This shaft carries one rear corner of an aircraft engine on its transport stand, between a spherical bearing in the engine's plate and a block in the stand. Along its axis, outboard from the plate's outer face, the bearing (20 mm bore, 16 mm wide) is centred at -6 mm and held on by an M10 screw with a washer; the plate's 31 mm opening, which ends at 6 mm, must tilt 9 degrees round the shaft; and the block reaches from 50 to 114 mm with a 38.25 mm bore, opened to 39 mm for its first 9 mm. The bearing brings 17.3 kN across the shaft in braking, and at other times 8.3 kN outboard along it, which the block's inner face must stop; the shaft may slide 40 mm inboard but not out, the block's housing ends at 114.5 mm, and 40 a year are needed, for outdoor use.

The shaft is a cantilever, so its thickness follows the bending: 20 mm in the bearing, 24 mm through the tilting opening, then a cone to 34 mm, and 38.1 mm in the block.

At 17.3 kN the stress is about 190 MPa at the tapped nose, 204 at the foot of the cone and 207 where the block's bore begins to bear, 65 mm from the bearing. That evenness suits one material, quenched and tempered 42CrMo4, with a yield of about 650 MPa.

A 44 mm shoulder ends at 50 mm and stops the block; 8.3 kN on it makes about 25 MPa. The nose stops 0.2 mm short of the bearing's face, so the washer clamps the bearing and not the shaft.

A 10 mm cross hole at 160 mm takes a spring pin, which meets the housing after 40.5 mm of slide. Beyond it, a 19 mm tail runs to 221 mm.

It is turned from bar, drilled, tapped and zinc plated.

The part in OpenSCAD (millimetres):

```openscad
// Fixed spindle.

$fn = 96;

SHOULDER_D = 44;
AFT_GAP = 50;
AFT_D = 38.1;
ROLL_PIN_Z = 160;
BEARING_Z = -6;

eps = 0.01;

// z runs outboard from the back of the engine plate.
nose = BEARING_Z - 7.8;
heel = BEARING_Z + 8;

// A profile of (diameter, z), revolved.
profile = [
    [0, nose], [19, nose], [19.98, nose + 0.5], [19.98, heel], [24, heel], [24, 10], [34, 22],
    [34, 36], [SHOULDER_D, 36], [SHOULDER_D, AFT_GAP], [AFT_D, AFT_GAP],
    [AFT_D, 171], [19, 181], [19, 220], [17, 221], [0, 221],
];

module blank() {
    rotate_extrude()
        polygon([for (p = profile) [p[0] / 2, p[1]]]);
}

// Roll pin hole, right through
module roll_pin() {
    translate([0, 0, ROLL_PIN_Z])
        rotate([0, 90, 0])
            cylinder(d = 10, h = 2 * SHOULDER_D, center = true);
}

// Tapped hole in the nose: thread, then the tapping drill beyond it
module tapped_hole(d = 10, pitch = 1.5, depth = 16) {
    translate([0, 0, nose - eps]) {
        cylinder(d = d, h = depth + eps);
        cylinder(d = d - pitch, h = depth + 3 * pitch + eps);
    }
}

difference() {
    blank();
    roll_pin();
    tapped_hole();
}
```
